The upper arm of a posable toy robot joins shoulder and forearm; the same piece must serve left and right. Datum is the elbow axis. Above it, on a crossing axis, the shoulder's wall lies 23.5 to 27.1 mm up with a 16.3 mm bore, in which a 14 × 1.5 mm O-ring gives friction. Behind the wall, stops outside 9.8 mm radius limit the turn to 45 degrees each way, their faces set 5 mm off the radius. The forearm's fork is 19.6 mm wide. Its sockets are 9.3 mm in diameter out to 13.4 mm from the middle, then 7.3 mm out to 14.8 mm, with 7 × 1.5 mm O-rings at 12.5 mm. The elbow must stop at 45 degrees against a forearm wall 10 mm ahead of the axis, which begins 5.5 mm below it, and at 95 degrees against an edge 11 mm ahead and 17 mm up. Carrying the toy puts 6.4 N on the grip, 57 mm away. 200,000 a year.

Two crossing friction joints in one piece suggest a tube with a spigot on top and a trunnion on each side. The 19 mm tube leaves 0.3 mm each side in the fork. It is moulded in dark ABS, and two side cores hollow it to a wall of 1.5 to 1.9 mm, where a solid post would sink.

The spigot has a 16 mm journal with a groove for the ring and a 19 mm flange behind the shoulder's wall, which carries the pull. A lug 10 mm wide on the flange, in line with the elbow axis, meets the stops at 45 degrees.

Each trunnion is 9 mm thick, then 7 mm to seat its O-ring, and is cored with a 3.4 mm hole. Below the axis the tube is cut back to two horns with 45 degree bevels. These lie flat on the forearm's wall when the elbow is open. Carrying the toy gives 6.4 N × 57 mm = 0.36 N m there, about 55 N shared by both horns. Bevels front and back let one piece fit either arm.

CAD program (FreeCAD, mm):

```python
"""Arm post. The elbow axis is Z, and Y points up to the shoulder; the mould's halves meet in the XY plane, the seam, and pull along Z."""

import math
import FreeCAD as App
import Part
from FreeCAD import Vector

WALL = 1.6
DRAFT = 1.0
RIB_DRAFT = 0.6
LEAD_IN = 0.5
UPPER_ARM = 41
RING_BORE = 14
JOURNAL_D = 16
JOURNAL_LENGTH = 4
SPIGOT_BORE = 11
FLANGE_D = 19
FLANGE_T = 3
LUG_W = 10
LUG_R = 12.8
SEAT_GAP = 0.2
POST_D, POST_SEAT, TRUNNION_D, TRUNNION_END, ELBOW_RING_BORE = 19, 17.5, 9, 14.4, 7
HORN = [(1.5, -12.8), (4.3, -10), (6, -3.2)]  # below the elbow axis; its bevel is the stop of the opened arm

ORIGIN = Vector(0, 0, 0)
X, Y, Z = Vector(1, 0, 0), Vector(0, 1, 0), Vector(0, 0, 1)


def tan(degrees):
    return math.tan(math.radians(degrees))


def box(x0, x1, y0, y1):
    return [(x0, y0), (x1, y0), (x1, y1), (x0, y1)]


def face(points):
    return Part.Face(Part.makePolygon(points + points[:1]))


def grown(outline, by):
    """The polygon with every side moved outward."""
    points = [Vector(x, y, 0) for x, y in outline]
    sides = [b - a for a, b in zip(points, points[1:] + points[:1])]
    turn = math.copysign(1, sum(p.cross(s).z for p, s in zip(points, sides)))
    normals = [Vector(turn * s.y / s.Length, -turn * s.x / s.Length, 0) for s in sides]
    moved = [p + (m + n) * (by / (1 + m.dot(n))) for p, m, n in zip(points, normals[-1:] + normals, normals)]
    return [(p.x, p.y) for p in moved]


def prism(outline, z0, z1, draft=DRAFT):
    """The outline at z0, drawn to z1 and narrowing by the draft."""
    near = [Vector(x, y, z0) for x, y in outline]
    far = [Vector(x, y, z1) for x, y in grown(outline, -abs(z1 - z0) * tan(draft))]
    walls = [[near[k - 1], near[k], far[k], far[k - 1]] for k in range(len(near))]
    return Part.Solid(Part.Shell([face(corners) for corners in (near, far, *walls)]))


def turned(profile, on):
    """The (radius, height) profile revolved about the placement's Z axis."""
    body = face([Vector(radius, 0, height) for radius, height in profile]).revolve(ORIGIN, Z, 360)
    return body.transformed(on.toMatrix())


def pair(shape):
    return [shape, shape.mirror(ORIGIN, X)]


def spigot(on):
    """Journal with its O-ring groove, and flange; the shoulders are coned for draft."""
    r, root, g0, g1, end = JOURNAL_D / 2, RING_BORE / 2, JOURNAL_LENGTH / 2 - 1, JOURNAL_LENGTH / 2 + 1, JOURNAL_LENGTH + FLANGE_T
    return turned([
        (0, -1), (r, -1), (r, g0), (root, g0 + 0.05), (root, g1 - 0.05), (r, g1), (r, JOURNAL_LENGTH),
        (FLANGE_D / 2, JOURNAL_LENGTH + 0.08), (FLANGE_D / 2, end - LEAD_IN),
        (FLANGE_D / 2 - LEAD_IN, end + 0.02), (0, end + 0.3),
    ], on)


POST_TOP = UPPER_ARM - POST_SEAT - SEAT_GAP
UP = App.Rotation(X, -90)
POST_UP = App.Placement(Vector(0, POST_TOP, 0), UP)


def post_bores():
    """The two side cores of the post: from below up to its shoulder, and from above through its spigot."""
    r, step = POST_D / 2 - WALL, -2.2
    below = Part.makeCone(r + 58 * tan(RIB_DRAFT) - 0.3, r - 0.3, step + 60, Vector(0, POST_TOP - 60, 0), Y)
    above = Part.makeCone(SPIGOT_BORE / 2, SPIGOT_BORE / 2 + 42 * tan(RIB_DRAFT), 40 - step, Vector(0, POST_TOP + step, 0), Y)
    return [below, above]


def make_arm_post():
    r, ring = POST_D / 2, ELBOW_RING_BORE / 2
    beside_horn = [(HORN[0][0] - 1, HORN[0][1] - 1), *HORN[1:], (12, HORN[2][1]), (12, HORN[0][1] - 1)]
    lug_rim = Part.makeCylinder(LUG_R, 10, Vector(0, POST_TOP, 0), Y)
    lug = prism(box(-LUG_W / 2, LUG_W / 2, POST_TOP + JOURNAL_LENGTH + 0.3, POST_TOP + JOURNAL_LENGTH + FLANGE_T - 0.1), LUG_R, RING_BORE / 2, -RIB_DRAFT).common(lug_rim)
    trunnion = [(0, 5), (TRUNNION_D / 2 + 0.05, 5), (TRUNNION_D / 2 - 0.03, 11.5), (ring, 11.5), (ring, TRUNNION_END - 0.3), (ring - 0.3, TRUNNION_END), (0, TRUNNION_END)]
    both_ends = [App.Placement(), App.Placement(ORIGIN, App.Rotation(X, 180))]

    post = turned([(0, HORN[0][1]), (r, HORN[0][1] + 0.2), (r, POST_TOP - 0.3), (0, POST_TOP + 0.5)], App.Placement(ORIGIN, UP))
    post = post.cut([s for z in (-12, 12) for s in pair(prism(beside_horn, 0, z, -DRAFT))])
    post = post.fuse([spigot(POST_UP), lug]).removeSplitter()
    post = post.fuse([turned(trunnion, on) for on in both_ends]).removeSplitter()
    pin_holes = [Part.makeCone(1.7, 1.7 + 20 * tan(RIB_DRAFT), 20, ORIGIN, way) for way in (Z, -Z)]
    return post.cut(post_bores() + pin_holes).removeSplitter()


result = make_arm_post()
Part.show(result)
```
